Each eye of our toy insect needs a mount on a front corner of its body, a hard, square-cornered panel 22 mm wide. The mount should frame the eye with a bright ring and cover the corner from the front.

The eye is bought: 7 mm across, with a flat self-adhesive back. It looks 8° outward and 23° upward. From the middle of the panel's front lower edge, the centre of the mount's back is 12.3 mm to the side, 0.2 mm to the rear and 1.1 mm up. There the back rests against the panel's upper corner, 1 mm above the underside.

An upright antenna, 1.4 mm thick, stands 7 mm to the side and 1.2 mm ahead of the edge; don't touch it. Loads are only the shaking of a 7 g toy and curious fingers. Quantity: 400 a year.

Foam suits a mount that meets a hard corner at one point: it gives a little there, and glue behind it fills the rest. I use yellow EVA craft foam, 2 mm thick, a stock sheet that is bright without paint.

The antenna sets the diameter. A disc of 9.2 mm, turned outward with the eye, passes it with about 0.1 mm to spare; a 10 mm disc would press against it. Round the 7 mm eye that leaves a ring of 1.1 mm, and the disc still covers the panel's corner from the front.

Both faces stay flat: the eye sticks to one, and the other is glued to the body. The tilt comes from how the disc is set on the corner, so a plain round serves left and right alike. It is laser-cut from sheet, many at a time, with no die to pay for.

The part in FreeCAD (millimetres):

```python
"""Eye disc."""

import FreeCAD as App
import Part
from FreeCAD import Vector

DISC_D, DISC_T = 9.2, 2

disc = Part.makeCylinder(DISC_D / 2, DISC_T)

result = disc
Part.show(result)
```
